A carriage runs along a machine at up to 80 m/min, above a trough that is closed by a strip brush. A bundle of cables and hoses rises from the trough into the carriage, and the bristles must not rub on it. Design the guard that goes round the bundle and parts them.

It is fixed under the carriage's steel base plate. Measure from the centre of the window in that plate, which is 64 mm across the travel and 60 along it. The bundle comes level from behind, its middle 98 mm and its topmost line 74 mm under the plate, and starts to curve up 95 mm behind the centre. The bristles lie 61 to 63 mm under the plate. Fixed panel edges pass 79 mm under it. Stop at 70, to clear them and the bundle. Another guard begins 125 mm behind the centre. The only load is the bristles' drag. 300 a year.

The guard has to be smooth all round, open at both ends and long enough for the bundle's curve. A slice of rectangular tube is all of that at once, so I saw it from 140 x 70 x 3 in S235 and weld it under the plate. Folding it from sheet would add bends and a seam for the same shape.

Inside it measures 64 x 134 mm. The 64 matches the window's width, so no step is left at the sides for the lines to chafe on. The 134 lies mostly behind the window: set 36 mm behind its centre, the sleeve starts just ahead of the window and runs to 103 mm behind, past the point where the bundle starts to rise. Its outside ends at 106, clear of the next guard.

It hangs 69 mm down. That is 6 mm past the bristles, so they can't slip under the edge, 5 mm above the bundle's topmost line and 10 mm above the fixed panels. The outer corners have a radius of 6, which lets the bristles slide round.

The part in CadQuery (millimetres):

```python
"""Riser sleeve. Hangs round the lines where they rise from the trough, and parts the brush.

Origin in the middle of its top end, 36 behind the window's centre; y runs along the travel."""

import cadquery as cq

THICK = 3
SLEEVE_W = 70
SLEEVE_L = 140
SLEEVE_H = 69


def box_section(w, h, wall, r):
    return (
        cq.Sketch()
        .rect(w, h)
        .vertices()
        .fillet(r)
        .reset()
        .face(cq.Sketch().rect(w - 2 * wall, h - 2 * wall).vertices().fillet(r - wall), mode="s")
    )


sleeve = (
    cq.Workplane("XY", origin=(0, 0, -SLEEVE_H))
    .placeSketch(box_section(SLEEVE_W, SLEEVE_L, THICK, 2 * THICK))
    .extrude(SLEEVE_H)
)

result = sleeve
```
